- Hollow motor shaft of a robot joint: 3,000 rpm, 3 Nm peak, 2 Nm from the brake.
- Datum: its front end, where the gear's wave generator seats, with a 30.02 mm register 1.5 mm deep and four M3 screws on a 24 mm circle, from 45°.
- Along it, in mm from the datum: rubber seal lip on 30 mm, 2 to 6; ball bearing 30 x 37, 8 to 12; magnet ring bored 32, 15.5 to 33.5, pressed on from the rear; ball bearing 30 x 37, 40.5 to 44.5; brake hub bored 30 with flats 28.5 apart, 44.5 to 51.5; clamping nut, 51.5 to 54.5; encoder ring bored 27 H6, on the nut, to 57.5.
- A 17 mm tube passes through. A 17 x 23 x 4 bearing between tube and shaft starts at 47.5.
- Both inner rings turn with the shaft and must not creep.
- 900 a year.

Strength isn't the problem: 3 Nm in the 30 x 18 mm section gives 0.7 MPa. Seats and wear are. The shaft is turned from tempered 42CrMo4, threaded and milled, then induction hardened for the seal lip and ground.

The diameters fall toward each end, so every part slides on from its own side. A 35 mm collar stops the magnet ring, whose seat is 32.03 mm for a press fit. The end of that seat is the rear bearing's shoulder. Both journals are 30.01 mm, slightly tight in the bearings.

The nut's thread is 28 x 0.5. A 22.99 mm pocket for the tail bearing lies under it, and the fine pitch leaves about 2.2 mm of wall. The flats are 28.46 mm apart and end where the thread begins. The encoder pilot is 26.98 mm, with room for adhesive.

The 18 mm bore clears the tube by 0.5 mm.

The model, in build123d:

```python
"""Large rotor shaft. Its front end, the brief's datum, lies at z = 46."""

import math
from collections import namedtuple
from types import SimpleNamespace
from build123d import *

RATIO, EFFICIENCY = 100, 0.72
PILOT = 0.04
RING_PLAY = 0.02  # H6 and g5, for the retaining compound under an encoder ring
PRESS = 0.03
SEAT = 0.01  # a ball bearing's ring that turns with the rotor is so much tight (k5, N6), the other so much loose (H7, g6)
LEAD = 0.5  # lead-in chamfer
BREAK = 0.3
PITCH = {2: 0.4, 2.5: 0.45, 3: 0.5, 4: 0.7, 5: 0.8, 6: 1, 8: 1.25}


def nonius(reader, pairs, pole, rows, d):
    """An encoder ring. The reader's pole width and the spacing of its two Hall rows fix both tracks, and the reader lies midway over them."""
    master = pairs * pole / math.pi
    return SimpleNamespace(reader=reader, pairs=pairs, pole=pole, d=d, read_radius=master - rows / 2)


def cartridge(**sizes):
    """A joint's drive line. Its z runs from the housing's front face toward the cover; the stations follow from the widths."""
    j = SimpleNamespace(**sizes)
    j.rated = int(j.motor_torque * RATIO * EFFICIENCY)
    j.race_foot = j.front_wall + 0.5
    j.tie_seat = j.front_wall + j.tie_m + 0.5
    j.cup_top = j.cup_foot + j.cup_length
    j.nose = j.cup_top + 0.5
    j.gear_top = j.nose + 1
    j.gear_foot = j.gear_top - j.gear_width
    j.wave_foot = j.cup_top - j.wave_width
    j.shaft_foot = j.cup_top - WAVE_RECESS
    j.spring = j.nose + SEAL_WIDTH + 1
    j.bearing_foot = j.spring + SPRING_HEIGHT
    j.bearing_top = j.bearing_foot + BEARING_WIDTH
    j.collar_top = j.bearing_top + j.end_winding
    j.stator_foot = j.bearing_top - j.winding_well
    j.stator_top = j.stator_foot + j.stator_length
    j.plate_foot = j.stator_top + 0.5
    j.support_top = j.plate_foot + PLATE_PILOT
    j.plate_top = j.plate_foot + PLATE_THICKNESS
    j.rear_foot = j.plate_top - BEARING_WIDTH
    j.control = j.plate_top + j.post_length
    j.drive = j.control + BOARD + BOARD_GAP
    j.track = j.control - READ_GAP
    j.tube_top = j.track - 2
    j.shaft_top = j.track - 2.5
    j.nut_top = j.shaft_top - MOTOR_RING_SEAT
    j.hub_top = j.nut_top - NUT_HEIGHT
    j.nut_thread = j.journal - 2
    j.ring_pilot = j.journal - 3
    j.tail_foot = j.tube_top - OUTPUT_RING_SEAT - RUN_OUT - BEARING_WIDTH
    j.flange_face = -j.gap - j.flange_thickness
    return j


BEARING_WIDTH = 4  # series 67
SEAL_WIDTH = 4
FLAT_DEPTH = 0.75  # under the brake hub
PLATE_THICKNESS, PLATE_PILOT = 5, 1.5
SPRING_HEIGHT = 1
MOTOR_RING_SEAT, OUTPUT_RING_SEAT, RUN_OUT = 3, 5, 1.5
NUT_HEIGHT = 3
WAVE_RECESS = 1.5
BOARD = 1.6
BOARD_GAP = 5
READ_GAP = 1.5  # a reader 1 high, and 0.5 of air
LARGE = cartridge(
    name="Large", size=25, motor_torque=1.7, peak=160, seat=85, gap=3, front_wall=5,
    flange="Large output flange", spigot=86, lap=10.5, rim_m=4, rim_count=16, flange_thickness=6, flange_well=62, hub=20, hub_length=16, tube=17, cable_bore=13, sleeve_circle=26,
    race=55, lip_seal=63, rollers=58, roller=6, static_kn=18, ring_top=18, fix_m=4, fix_count=16, fix_circle=75, fix_length=12, guide=(5, 50),
    out_m=4, out_count=12, out_circle=46, out_length=12, out_pin=(4, 12), out_pin_angles=(15, 135, 285), tie_m=4, tie_length=45,
    cup=62.4, cup_foot=16, cup_length=31.5, boss=40, boss_thickness=3, cup_m=6, cup_count=8, cup_circle=30, cup_screw=10,
    gear_pilot=67, gear_width=10, wave_width=10, wave_m=3, wave_circle=24, wave_length=12,
    journal=30, bearing=37, tail=23, magnet_bore=32, stator=76, stator_bore=55, stator_length=30, end_winding=3.5, winding_well=3, shrink=0.08,
    small_m=2.5, brake=62, brake_length=12, brake_m=3, brake_circle=55, brake_screw=12, motor_ring=nonius("iC-MU", pairs=64, pole=1.28, rows=3.6, d=56),
    post_length=17, post_stud=4, post_circle=70, post_flats=4.5, board=84, board_hole=18, bundle=4.2, lead_radius=34.5, lead_slot=15, plug_slot=18, riser=36,
    stacker_at=(22, -9), pegs=(3, 4.7, 7.7), coil_lead=9, socket_angles=(135, 270, 40, -30, 0), socket_reach=(20, 21, 21, 11, 11))
BAND = 1  # the air cut above a countersink; this shaft has none


def frame(origin, z, x):
    return Plane(origin, x_dir=x, z_dir=z).location


def half_section(*corners):
    """The sketch of a turned piece from its corners (diameter, z); a third number chamfers that corner."""
    plain = [Vector(c[0] / 2, c[1]) for c in corners]
    points = []
    for k, corner in enumerate(corners):
        neighbours = (plain[k - 1], plain[(k + 1) % len(plain)])
        points += [plain[k] + (n - plain[k]).normalized() * corner[2] for n in neighbours] if len(corner) > 2 else [plain[k]]
    with BuildSketch(Plane.XZ) as sketch:
        Polygon(*points, align=None)
    return sketch.sketch


def spread(count, start=0):
    return [start + 360 * k / count for k in range(count)]


def on_face(circle, angles, z, out=1):
    """Places on a bolt circle; each one's z points out of the face."""
    return [Rot(0, 0, a) * frame((circle / 2, 0, z), (0, 0, out), (1, 0, 0)) for a in angles]


Holes = namedtuple("Holes", "name places d depth through pitch sink reamed flat", defaults=(True, 0, 0, False, False))


def tapped(name, places, m, depth, through=False, pitch=None):
    return Holes(name, places, m, depth, through, pitch or PITCH[m])


def drill(*patterns):
    """Cuts hole patterns in the part being built. A blind thread's core hole goes two pitches deeper."""
    for h in patterns:
        air = BAND if h.sink else 0.1
        mouth = [(h.sink + 2 * air, air), (h.d, (h.d - h.sink) / 2)] if h.sink else [(h.d, air)]
        core = [(h.d - h.pitch, -h.depth), (h.d - h.pitch, -h.depth - 2 * h.pitch)] if h.pitch and not h.through else []
        wall = [*mouth, (h.d, -h.depth), *core]
        hole = Solid.revolve(half_section((0, air), *wall, (0, wall[-1][1])).face(), 360, Axis.Z)
        with Locations(*h.places):
            add(hole, mode=Mode.SUBTRACT)


def wave_places(j, z):
    return on_face(j.wave_circle, spread(4, 45), z, -1)


def rotor_shaft_holes(j):
    return [tapped("wave generator threads", wave_places(j, j.shaft_foot), j.wave_m, j.wave_m + 2)]


def across_flats(j):
    return j.journal - 2 * FLAT_DEPTH


j = LARGE

bore, journal, magnet, thread, collar, tail = j.tube + 1, j.journal + SEAT, j.magnet_bore + PRESS, j.nut_thread, j.magnet_bore + 3, j.tail - SEAT
stop, flats, step, pilot, neck = j.collar_top, j.plate_top + LEAD, j.hub_top - RUN_OUT, j.ring_pilot - RING_PLAY, j.nut_top - BREAK
with BuildPart() as shaft:
    revolve(half_section((bore, j.shaft_foot), (journal, j.shaft_foot, LEAD), (journal, j.bearing_top), (j.journal + 2, j.bearing_top), (collar, j.bearing_top + 1.5), (collar, stop), (magnet, stop),
                         (magnet, j.rear_foot, BREAK), (journal, j.rear_foot), (journal, step, BREAK), (thread, step), (thread, neck), (pilot, neck), (pilot, j.shaft_top, BREAK),
                         (tail, j.shaft_top, BREAK), (tail, j.tail_foot), (j.tail - 2, j.tail_foot), (j.tail - 2, j.tail_foot - 1), (bore, j.tail_foot - 2)), Axis.Z)
    with Locations(*on_face(across_flats(j) - PILOT, spread(2, 90), flats)):
        Box(2 * FLAT_DEPTH, j.journal, step - flats, align=(Align.MIN, Align.CENTER, Align.MIN), mode=Mode.SUBTRACT)
    drill(*rotor_shaft_holes(j))

result = shaft.part
```
